- Background: a mower's height dial is plain orange all over, and the owner must see at a glance which of eight settings it shows.
- The marks lie on the deck round the dial, 40 degrees apart.
- The dial's top is flat. A ring-shaped groove of 26.6 mm inner radius bounds the space for this part.
- At the dial's centre a well 9 mm across holds its fixing screw, which should be hidden.
- The dial's maker will sink a recess to suit the part, up to 1 mm deep, so that it lies flush.
- Fingers rub across it. It is put on last, by hand, and there is no paint line.

A flat arrow does both jobs: it points at the scale and covers the screw. I cut it from black self-adhesive polycarbonate sheet on a steel-rule die. The colour goes right through, so rubbing fingers cannot wear it off.

It is 10 mm wide, which covers the 9 mm well with 0.5 mm to spare on each side. Most of the adhesive lies along the arrow on either side of the well. About 50 mm of length uses the flat top but stays inside the groove. Only one end is pointed, so the setting cannot be read backwards.

At 0.8 mm thick the sheet bridges the well and still fits a recess under 1 mm. All corners have a 1 mm radius, which leaves no sharp tip for a fingernail to lift.

The part in build123d (millimetres):

```python
"""Dial pointer."""

import math
from build123d import *

DRAFT = 1.0
POINTER_T = 0.8


def slope(degrees):
    return math.tan(math.radians(degrees))


def outline(corners, z=0, grow=0):
    """A closed wire through corners (x, y) or (x, y, radius), moved outward by grow."""
    spots = [Vector(c[0], c[1], z) for c in corners]
    hand = math.copysign(1, sum(a.cross(b).Z for a, b in zip(spots, spots[1:] + spots[:1])))
    ways = [(b - a).normalized() for a, b in zip(spots, spots[1:] + spots[:1])]
    outs = [Vector(w.Y, -w.X) * hand for w in ways]
    moved = [p + (outs[i - 1] + outs[i]) * (grow / (1 + outs[i - 1].dot(outs[i]))) for i, p in enumerate(spots)]
    bends = []
    for i, p in enumerate(moved):
        radius, turn = (*corners[i], 0)[2], math.atan2(ways[i - 1].cross(ways[i]).Z, ways[i - 1].dot(ways[i]))
        if not radius or abs(turn) < 1e-3:
            bends.append([p])
            continue
        radius = max(radius + grow * hand * math.copysign(1, turn), 0.3)
        reach = min(radius * math.tan(abs(turn) / 2), 0.49 * (p - moved[i - 1]).length, 0.49 * (moved[(i + 1) % len(moved)] - p).length)
        bends.append([p - ways[i - 1] * reach, p + (ways[i] - ways[i - 1]).normalized() * reach * math.tan(abs(turn) / 4), p + ways[i] * reach])
    edges = []
    for bend, following in zip(bends, bends[1:] + bends[:1]):
        edges += [Edge.make_three_point_arc(*bend)] if len(bend) == 3 else []
        edges.append(Edge.make_line(bend[-1], following[0]))
    return Wire(edges)


def stepped(corners, levels, at=Plane.XY):
    """A solid through one outline at several levels (z, grow)."""
    return Solid.make_loft([at * outline(corners, z, grow) for z, grow in levels], ruled=True)


def prism(corners, z0, z1, draft=DRAFT, grow=0, at=Plane.XY):
    """The outline stands at z0 and narrows by the draft toward z1; a negative draft widens it."""
    if not draft:
        return Solid.extrude(Face(at * outline(corners, z0, grow)), at.z_dir * (z1 - z0))
    return stepped(corners, [(z0, grow), (z1, grow - abs(z1 - z0) * slope(draft))], at)


def pointer_outline():
    return [(-25, -5, 1), (20, -5, 1), (26, 0, 1), (20, 5, 1), (-25, 5, 1)]


with BuildPart() as pointer:
    add(prism(pointer_outline(), 0, POINTER_T, 0))

result = pointer.part
```
